A loose ring clamps the end of a valve's vacuum tube to a DN40 CF flange, whose six M6 bolts on Ø58.7 mm may stand at any angle, so before bolting it must turn through 360° by hand. Measured back from the joint face, it draws up a welded sealing collar of Ø48.15 mm whose back lies at 7.7 mm, and behind that it runs on a Ø38.1 mm tube; ISO 3669 fixes its outside at Ø69.9 x 12.7 mm. Helium sprayed on the closed joint must reach the gasket's rim, the ring sees room air and a 200 °C bake-out, and the yearly need is 4,000.

With the outside fixed by the standard, the inside follows from turning freely and pulling squarely. I turn the ring from 304L bar, drill it and mill the grooves, then passivate it.

The Ø48.3 recess clears the collar by 0.15 mm, and the Ø38.6 bore leaves 0.5 mm on the tube for stock tolerance. The recess is 7.7 mm deep, which puts the joint face in its right place over the collar's edge. The remaining 5 mm is the shoulder, overlapping the collar by about 4.8 mm all round.

Six Ø6.8 holes pass the M6 bolts. One straight cut across the face, 1.5 mm wide and 1 mm deep, makes two radial grooves that lead helium in to the gasket. The holes start 30° away from the cut, so each groove runs midway between two bolts. Rims and hole mouths are chamfered for handling.

The model, in FreeCAD:

```python
"""Bolt ring."""

import FreeCAD as App
import Part
from FreeCAD import Vector

EDGE = 0.3  # broken edges and lead-ins
RIM = 0.5  # chamfer on the ring's outer rims
CF_D, CF_T, CF_RECESS, CF_SETBACK = 69.9, 12.7, 48.3, 7.7
CF_BOLTS, CF_HOLE, CF_CIRCLE = 6, 6.8, 58.7
LEAK_W, LEAK_DEPTH = 1.5, 1
RING_BORE = 38.6


def rims(shape, d, *levels):
    """The circular edges of diameter d that lie at these levels."""
    circles = [e for e in shape.Edges if isinstance(e.Curve, Part.Circle)]
    return [e for e in circles
            if abs(2 * e.Curve.Radius - d) < 1e-3 and any(abs(e.Curve.Center.z - z) < 1e-3 for z in levels)]


bottom = Vector(0, 0, -CF_T)
ring = Part.makeCylinder(CF_D / 2, CF_T, bottom)
ring = ring.cut(Part.makeCylinder(RING_BORE / 2, CF_T, bottom))
ring = ring.cut(Part.makeCylinder(CF_RECESS / 2, CF_SETBACK, Vector(0, 0, -CF_SETBACK)))

hole = Part.makeCylinder(CF_HOLE / 2, CF_T, Vector(CF_CIRCLE / 2, 0, -CF_T))
for i in range(CF_BOLTS):
    angle = 180 / CF_BOLTS + i * 360 / CF_BOLTS
    ring = ring.cut(hole.rotated(Vector(0, 0, 0), Vector(0, 0, 1), angle))

ring = ring.makeChamfer(RIM, rims(ring, CF_D, 0, -CF_T))
ring = ring.makeChamfer(EDGE, rims(ring, CF_HOLE, 0, -CF_T))

# leak-test grooves
ring = ring.cut(Part.makeBox(2 * CF_D, LEAK_W, LEAK_DEPTH, Vector(-CF_D, -LEAK_W / 2, -LEAK_DEPTH)))

result = ring
Part.show(result)
```
